- One of four landing feet on a 2.0 kg survey drone, each under the end of a motor pod.
- Datum: where the motor's axis meets the pod's underside, 70 mm above the ground; x outward.
- Fixing: two M3 threads in the pod at x 0, y ±9.5. Screws are driven straight up from below, with the foot in place.
- The pod's underside is 32 mm wide, and its end face is at x 20.1.
- On uneven ground two opposite feet carry everything, 10 N each. Landings are rougher, and the foot must spring back.
- Grass, soil and dew.
- 160 a year.

A foot that springs back needs no hinge or damper if it is itself a leaf. I cut it from 1.0 mm spring-hard 301 strip by laser, then roll and bend it; no special die is needed.

A flat tab takes the two screws. The strip bends down flush with the pod's end, then curls inward through radii of 95 and 27 mm to a flat toe. The toe lies about 35 mm inward of the upright part, and that offset lets it flex.

The leaf narrows from 28 mm at the root to 10 at the toe, roughly following the bending moment. The highest stress is where it is 15 mm wide: 10 N × 28 mm / (15 × 1² / 6) = 112 MPa. Strip of 1,500 MPa leaves a wide margin for bumps, though landings still need testing.

The narrow lower part passes between the screws, so a straight driver reaches both. Rounding the toe keeps it from digging in, and paint covers the steel.

The model, in CadQuery:

```python
"""Foot."""

import math
import cadquery as cq

AXIS_Z = 92  # the arms' axis above the floor
M3_CLEAR = 3.4
POD_END = 18.5
POD_BOTTOM = -22
CAP_THICK = 1.6
FOOT_SCREWS = [(0, -9.5), (0, 9.5)]  # on both sides of the leaf, where a straight driver passes it
FOOT_THICK = 1
FOOT_BEND, FOOT_TAB_START, FOOT_TAB_TAPER, FOOT_TAB_END = 4, -11, 8, 10
FOOT_ARCS = ((95, 24), (27, 66))  # radius and angle of the two rolled bends
FOOT_FLAT, FOOT_TOE = 1.5, 1.5
FOOT_WIDTHS = (28, 16.5, 10)  # at the root, half way and at the tip
FOOT_DROP = AXIS_Z + POD_BOTTOM


def foot_runs():
    """The foot's middle line from the tab to the toe: (length, degrees turned) for each flat and bend."""
    (r1, a1), (r2, a2), knee = *FOOT_ARCS, FOOT_BEND + FOOT_THICK / 2
    s1 = math.sin(math.radians(a1))
    shank = FOOT_DROP - FOOT_THICK - knee - r1 * s1 - FOOT_FLAT * math.cos(math.radians(a1)) - r2 * (1 - s1)
    tab = POD_END + CAP_THICK - FOOT_THICK - FOOT_BEND - FOOT_TAB_START
    return [(tab, 0), (knee * math.pi / 2, 90), (shank, 0), (r1 * math.radians(a1), a1), (FOOT_FLAT, 0), (r2 * math.radians(a2), a2), (FOOT_TOE, 0)]


def foot_point(s, out=0.0):
    """x and z at s along the middle line, or so far outside it."""
    x, z, way = FOOT_TAB_START, -FOOT_THICK / 2, 0
    for length, turn in foot_runs():
        step = max(min(s, length), 0)
        angle = math.radians(turn) * step / length
        chord = step * math.sin(angle / 2) / (angle / 2) if angle else step
        x, z, way, s = x + chord * math.cos(way + angle / 2), z - chord * math.sin(way + angle / 2), way + angle, s - length
    return x + out * math.sin(way), z + out * math.cos(way)


ends = [sum(length for length, _ in foot_runs()[:k]) for k in range(8)]
root, middle, tip = (w / 2 for w in FOOT_WIDTHS)
slant = cq.Plane(origin=(POD_END, 0, -FOOT_BEND), xDir=(-1, 0, -1), normal=(-1, 0, 1))

# out along one side of the sheet and back along the other
there = [(a, b, turn) for a, b, (_, turn) in zip(ends, ends[1:], foot_runs())]
back = [(b, a, turn) for a, b, turn in reversed(there)]
profile = cq.Workplane("XZ").moveTo(*foot_point(ends[0], -FOOT_THICK / 2))
for out, runs in ((-FOOT_THICK / 2, there), (FOOT_THICK / 2, back)):
    if runs is back:
        profile = profile.lineTo(*foot_point(ends[-1], out))
    for a, b, turn in runs:
        if turn:
            profile = profile.threePointArc(foot_point((a + b) / 2, out), foot_point(b, out))
        else:
            profile = profile.lineTo(*foot_point(b, out))
foot = profile.close().extrude(root, both=True)

# the leaf narrows from the knee to the toe
edge = []
for t in (k / 8 for k in range(9)):
    x, z = foot_point(ends[2] + t * (ends[-1] - tip - ends[2]))
    edge.append((slant.toLocalCoords(cq.Vector(x, 0, z)).x, root * (1 - t) * (1 - 2 * t) + 4 * middle * t * (1 - t) + tip * t * (2 * t - 1)))
side = (
    cq.Workplane(slant)
    .moveTo(*edge[0])
    .spline(edge[1:], includeCurrent=True)
    .lineTo(edge[-1][0] + 2 * tip, tip)
    .lineTo(edge[-1][0] + 2 * tip, root + 1)
    .lineTo(edge[0][0], root + 1)
    .close()
    .extrude(-FOOT_DROP)
)
foot = foot.cut(side).cut(side.mirror("XZ"))

# round toe
toe = cq.Workplane("XY", origin=(foot_point(ends[-1])[0] + tip, 0, -FOOT_DROP - 1))
foot = foot.cut(
    toe.moveTo(-tip, 0).rect(2 * tip, 4 * tip).extrude(tip)
    .cut(cq.Workplane(toe.plane).circle(tip + 0.05).extrude(tip))
)

# the tab narrows to its heel
heel = (
    cq.Workplane("XY")
    .moveTo(FOOT_TAB_START, FOOT_TAB_END / 2)
    .lineTo(FOOT_TAB_START + FOOT_TAB_TAPER, root)
    .lineTo(FOOT_TAB_START, root)
    .close()
    .extrude(-FOOT_THICK)
)
foot = foot.cut(heel).cut(heel.mirror("XZ"))

foot = foot.cut(cq.Workplane("XY").pushPoints(FOOT_SCREWS).circle(M3_CLEAR / 2).extrude(-2 * FOOT_THICK))

result = foot
```
